Five joints of a camera arm each turn on two sealed ball bearings, 35 × 62 × 14 mm, set 33 mm apart in a housing. This part goes between their inner rings.

What it must do:
- When the axle's nut is tightened, with about 10 kN, the bearings must lose their internal play.
- The fitter puts in bearings and spacers first and pushes the axle through last, blind. The part must not drop out of line meanwhile.

What it meets:
- The axle is 35 mm, with a 0.5 mm chamfer at its end.
- The inner rings are 43.6 mm across at their sides, and the seals begin there.
- The bearings are 6007-2RS C2, with 1 to 11 µm of radial play.
- A sleeve between the outer rings has a 56 mm bore and is 33.00 mm long. It turns relative to this part.

There are five in each arm, so 150 a year.

The length does the main work. The spacer is shorter than the outer sleeve, so that the nut draws the inner rings toward each other until the play is gone. For that, the difference must be at least the axial play of one bearing. The groove radii together exceed the 8 mm ball by about 0.4 mm, so the axial play is 2√(0.001 × 0.4) = 0.04 mm in the tightest bearings and 2√(0.011 × 0.4) = 0.13 mm in the loosest.

So the spacer is 32.86 mm long, 0.14 mm shorter than the sleeve, and gives another 0.01 mm under the nut: even the loosest bearings lose their play. A difference of 0.04 mm would do for the tightest, but would leave the loosest about 0.08 mm of play. At 0.14 mm the tightest bearings carry a preload of no more than about 0.6 kN, against a static rating of 10 kN.

The bore is 35.2 mm, which slides over the axle. The ends are 42 mm across, so they press on the rings and stay off the seals. The rings' own bore corners are rounded by up to 1.5 mm, so the contact runs from 38 to 41 mm across: at least 185 mm² bears on each ring, which is 54 MPa at 10 kN. Aluminium 6061-T6 is enough for that, and the part is turned from tube.

A plain ring would drop 7 mm in the sleeve and block the axle. So a collar, 10 mm wide and 55.2 mm across, stands at mid-length. It lets the spacer sink only 0.4 mm, and the 0.5 mm chamfers on bore and axle then lead the axle in. Once the axle is through, the collar runs clear of the sleeve.

The model, in CadQuery:

```python
"""Inner spacer. Drawn against it, the two bearings lose their play. Its collar keeps it in line until the axle comes."""

import cadquery as cq

EDGE = 0.5
AXLE_D = 35
BEARING_GAP = 33
INNER_SHOULDER = 42
OUTER_SHOULDER = 56
PRELOAD = 0.14

bore, collar, top = AXLE_D + 0.2, OUTER_SHOULDER - 0.8, BEARING_GAP - PRELOAD
start, end = BEARING_GAP / 2 - 5, BEARING_GAP / 2 + 5

# Outside corners get the lead-in chamfer.
ring = (
    cq.Workplane("XY", origin=(0, 0, start))
    .circle(collar / 2)
    .extrude(end - start)
    .faces("<Z or >Z")
    .edges()
    .chamfer(EDGE)
)
spacer = (
    cq.Workplane("XY")
    .circle(INNER_SHOULDER / 2)
    .extrude(top)
    .union(ring)
    .faces(">Z")
    .workplane(origin=(0, 0, top))
    .hole(bore)
    .faces("<Z or >Z")
    .edges()
    .chamfer(EDGE)
)

result = spacer
```
